This hollow gear sits in the base joint of a welding robot and passes the drive from a large wheel to a reducer's three planets, while a fixed cable tube of 50 mm outside diameter runs through it. Measured up from its lower end, it has a 60 × 78 × 10 ball bearing at 0 to 10 mm and another at 52 to 62. The planets have 35 teeth of module 1.5, lie 68.25 mm off the axis and are 10 mm wide, from 11 to 21 mm. The wheel's 70 mm bore sits at 30 to 50 mm and has a keyway for a 6 × 6 × 16 key. Peak torque is 80 N m, at up to 1,200 rpm, in grease. The yearly need is 1,500.

With planets of 35 teeth at 68.25 mm, the gear needs 56 teeth. It is turned from 16MnCr5, hobbed and case-hardened, and its journals and wheel seat are then ground.

The hob decides the outline. The tooth root is 80.25 mm across, and everything beside the 11 mm wide toothed rim is 76 mm or less, so the hob runs clean through. The 76 mm part is also the wheel's shoulder, and 65 mm collars locate the bearings.

A 52 mm bore clears the fixed tube by 1 mm all round and leaves 4 mm of wall under the bearings. Those seats are 0.02 mm oversize and the wheel's 0.04. The key's slot is 3.5 mm deep, which leaves 5.5 mm of wall; at peak it takes 80 N m / 35 mm = 2.3 kN.

The part in build123d (millimetres):

```python
"""Centre gear, drawn at its height in the robot: its axis is Z, and its lower end lies at z = 176."""

import math
from typing import NamedTuple
from build123d import *

TIGHT = 0.02
PIN_COLLAR = 1  # a diamond pin's collar is so high and so much wider than the shank, and is shut into a counterbore under the joint face
ON_AXIS = (0, 0)
NIP = 0.2


def point(axis, at, u=0, v=0):
    """The point that lies at a station of an axis, with the other two coordinates in the order x, y, z."""
    return Vector({"X": (at, u, v), "Y": (u, at, v), "Z": (u, v, at)}[axis])


def polar(r, angle, centre=(0, 0)):
    return centre[0] + r * math.cos(math.radians(angle)), centre[1] + r * math.sin(math.radians(angle))


def ring(d, count, start=0, centre=(0, 0)):
    return tuple(polar(d / 2, start + 360 * k / count, centre) for k in range(count))


class Round(NamedTuple):
    """An arc of an outline by its centre; a negative radius is hollow."""
    u: float
    v: float
    r: float


def normals(rounds):
    """The outward normal of the tangent from each arc to the next."""
    turns = [math.atan2(b.v - a.v, b.u - a.u) - math.acos((a.r - b.r) / math.dist(a[:2], b[:2])) for a, b in zip(rounds, rounds[1:] + rounds[:1])]
    return [(math.cos(t), math.sin(t)) for t in turns]


def disc(d, centre=(0, 0)):
    return (Round(*centre, d / 2),)


def arcs(rounds):
    """Start, middle, end and radius of each arc of an outline."""
    ways, found = normals(rounds), []
    for k, (u, v, r) in enumerate(rounds):
        t0, t1 = (math.degrees(math.atan2(n[1], n[0])) for n in (ways[k - 1], ways[k]))
        turn = (t1 - t0) % 360 if r > 0 else -((t0 - t1) % 360)
        found.append((*(polar(r, t0 + turn * f, (u, v)) for f in (0, 0.5, 1)), r))
    return found


class Holes(NamedTuple):
    """Holes in the face at a station of an axis; out is the side on which that face is open."""
    axis: str
    at: float
    out: int
    spots: tuple
    d: float
    depth: float
    pitch: float = 0  # tapped
    through: bool = False
    sink: tuple = ()  # counterbore: diameter, depth
    reamed: bool = False

    @property
    def drill(self):
        return round(self.d - self.pitch, 2)

    @property
    def drilled(self):
        return self.depth + (0 if self.through else 2 * self.pitch)

    def from_behind(self):
        """The same through holes, from their other end."""
        return self._replace(at=self.at - self.out * self.depth, out=-self.out)


class Pins(NamedTuple):
    """Dowels that clock a joint: its parting face, and the side of the piece that slips over them."""
    axis: str
    at: float
    out: int
    spots: tuple
    d: int
    length: int
    pilot: tuple = ()  # the centre of the joint's pilot, beside which the dowel is a diamond pin

    def pressed(self, through=0):
        sink = (self.d + PIN_COLLAR + NIP, PIN_COLLAR + NIP) if self.pilot else ()
        return Holes(self.axis, self.at, self.out, self.spots, self.d, through or self.length / 2 + 2, through=bool(through), sink=sink, reamed=True)

    def slipped(self, through=0):
        return self.pressed(through)._replace(out=-self.out, sink=())

    def places(self):
        """A diamond pin's x points away from the pilot's centre."""
        foot = self.at - self.out * self.length / 2
        if not self.pilot:
            return [facing(self.axis, foot, self.out, spot) for spot in self.spots]
        feet = [point(self.axis, foot, *spot) for spot in self.spots]
        return [Plane(at, at - point(self.axis, foot, *self.pilot), point(self.axis, self.out)).location for at in feet]


class Turned(NamedTuple):
    """A round piece. Outside and inside read: station, diameter, station, diameter ... station."""
    axis: str
    outside: tuple
    inside: tuple = ()
    edge: float = 0.5  # lead-in chamfer on every proud corner

    def contour(self, side):
        """(radius, station) along the outside (1) or the inside (-1)."""
        steps = self.outside if side > 0 else self.inside or (self.outside[0], 0, self.outside[-1])
        stations, radii, found = steps[::2], [d / 2 for d in steps[1::2]], []
        for k, r in enumerate(radii):
            drops = [side * (r - radii[j]) if 0 <= j < len(radii) else r for j in (k - 1, k + 1)]
            a, b = (min(self.edge, max(drop, 0) / 2) * (side > 0 or r > 6) for drop in drops)
            found += [(r - side * a, stations[k])] * bool(a) + [(r, stations[k] + a), (r, stations[k + 1] - b)] + [(r - side * b, stations[k + 1])] * bool(b)
        return found


class Teeth(NamedTuple):
    """Involute spur teeth of 20 degrees between two stations."""
    # The flanks stay as hardened, and bores and journals are ground true to them; the backlash is the room for what the quench moves.
    axis: str
    module: float
    count: int
    start: float
    end: float
    thinned: float = 0.02  # of a module: this gear's share of the backlash

    @property
    def tip(self):
        return self.module * (self.count + 2)

    @property
    def backlash(self):
        return self.thinned * self.module


def facing(axis, at, out=1, spot=(0, 0), turn=0):
    """The place of a piece whose z points along an axis."""
    across = {"X": (0, 1, 0), "Y": (1, 0, 0), "Z": (1, 0, 0)}[axis]
    return Plane(point(axis, at, *spot), across, point(axis, out)).location * Rot(0, 0, turn)


class Cycloid(NamedTuple):
    """A two-stage cycloidal reducer; stations run from the carrier's output face toward the input."""
    od: float
    pilot: float
    nose: float
    bore: float
    flange: tuple
    length: float
    case_circle: float
    case_screws: tuple  # count, size
    carrier_circle: float
    carrier_screws: tuple  # angles within each of three groups, size
    pins: int
    module: float
    sun: int
    planet: int
    carrier_pin: tuple  # radius, angle

    @property
    def ratio(self):
        return 1 + self.pins * self.planet / self.sun

    @property
    def cranks(self):
        return ring(self.module * (self.sun + self.planet), 3)

    @property
    def case_spots(self):
        return ring(self.case_circle, self.case_screws[0], 180 / self.case_screws[0])

    @property
    def carrier_spots(self):
        return tuple(polar(self.carrier_circle / 2, group + a) for group in (60, 180, 300) for a in self.carrier_screws[0])

    @property
    def case_dowel(self):
        return Pins("Z", self.flange[1], -1, ((self.case_circle / 2, 0),), 8, 20, ON_AXIS)

    @property
    def carrier_dowel(self):
        return Pins("Z", 0, 1, (polar(*self.carrier_pin),), 8, 20, ON_AXIS)


S_REDUCER = Cycloid(250, 199, 170, 58, (20, 50), 60, 228, (12, 10), 136, ((-20, 0, 20), 12), 56, 1.5, 56, 35, (68, 22))
S_SEAT = 126
S_TOP = S_SEAT + S_REDUCER.length
S_GEAR_ROOF = 228
S_SUN = Teeth("Z", S_REDUCER.module, S_REDUCER.sun, S_TOP + 1, S_TOP + 12)
S_WHEEL = Teeth("Z", 1.5, 100, 214, 226)
S_WHEEL_BORE = 70
S_WHEEL_HUB = 206
KEY_W = 6
KEY_L = 16
KEY_SUNK = 3.5
CENTRE_GEAR = Turned("Z", (S_TOP - 10, 60 + TIGHT, S_TOP, 65, S_SUN.start, S_SUN.tip, S_SUN.end, 76, S_WHEEL_HUB, S_WHEEL_BORE + 2 * TIGHT, S_WHEEL.end, 65, S_GEAR_ROOF, 60 + TIGHT, S_GEAR_ROOF + 10),
                     (S_TOP - 10, 52, S_GEAR_ROOF + 10))  # all but the sun's rim lies under its root, so the hob runs through


def profile(axis, at, rounds):
    """The sketch of an outline at a station."""
    if len(rounds) == 1:
        return Face(Wire.make_circle(rounds[0].r, Plane(facing(axis, at, 1, rounds[0][:2], 37))))
    spots = [[point(axis, at, *p) for p in arc[:3]] for arc in arcs(rounds)]
    return Face(Wire([e for a, b in zip(spots, spots[1:] + spots[:1]) for e in (Edge.make_three_point_arc(*a), Edge.make_line(a[2], b[0]))]))


def half_section(piece):
    """The sketch that a turned piece is revolved from."""
    corners = piece.contour(1) + piece.contour(-1)[::-1]
    return Face(Wire.make_polygon([point(piece.axis, at, r) for r, at in corners]))


def half_tooth(module, count, r, backlash):
    """Half the angle that an involute tooth takes up at a radius, in degrees."""
    pitch_r, pressure = module * count / 2, math.radians(20)
    roll = math.acos(min(pitch_r * math.cos(pressure) / r, 1))
    return math.degrees((math.pi * module / 2 - backlash) / (2 * pitch_r) + math.tan(pressure) - pressure - math.tan(roll) + roll)


def cut_teeth(t):
    """Cuts the gaps of a spur gear in the part being built. The first tooth points along the next axis."""
    pitch_r, first = t.module * t.count / 2, 90 * (t.axis == "Y")
    root, top = pitch_r - 1.25 * t.module, pitch_r + 1.1 * t.module
    foot = max(root, pitch_r * math.cos(math.radians(20)))
    edges = []
    for k in range(t.count):
        at = lambda r, side, k=k: point(t.axis, t.start, *polar(r, first + 360 * k / t.count + side * half_tooth(t.module, t.count, r, t.backlash)))
        for side in (-1, 1):
            edges.append(Edge.make_three_point_arc(*(at(r, side) for r in (foot, (foot + top) / 2, top))))
            edges += [Edge.make_line(at(root, side), at(foot, side))] if foot > root else []
        edges += [Edge.make_line(at(top, -1), at(top, 1)), Edge.make_line(at(root, 1), at(root, -1, k + 1))]
    gaps = Face(profile(t.axis, t.start, disc(2 * top + 1)).outer_wire(), [Wire(edges)])
    extrude(gaps, t.end - t.start, point(t.axis, 1), mode=Mode.SUBTRACT)


S_KEYWAY = tuple(Round(0, (S_WHEEL_HUB + S_WHEEL.end + side * (KEY_L - KEY_W)) / 2, KEY_W / 2) for side in (-1, 1))
S_KEY_FLOOR = S_WHEEL_BORE / 2 - KEY_SUNK

with BuildPart() as gear:
    revolve(half_section(CENTRE_GEAR), Axis.Z)
    cut_teeth(S_SUN)
    extrude(profile("X", S_KEY_FLOOR, S_KEYWAY), KEY_W, (1, 0, 0), mode=Mode.SUBTRACT)

result = gear.part
```
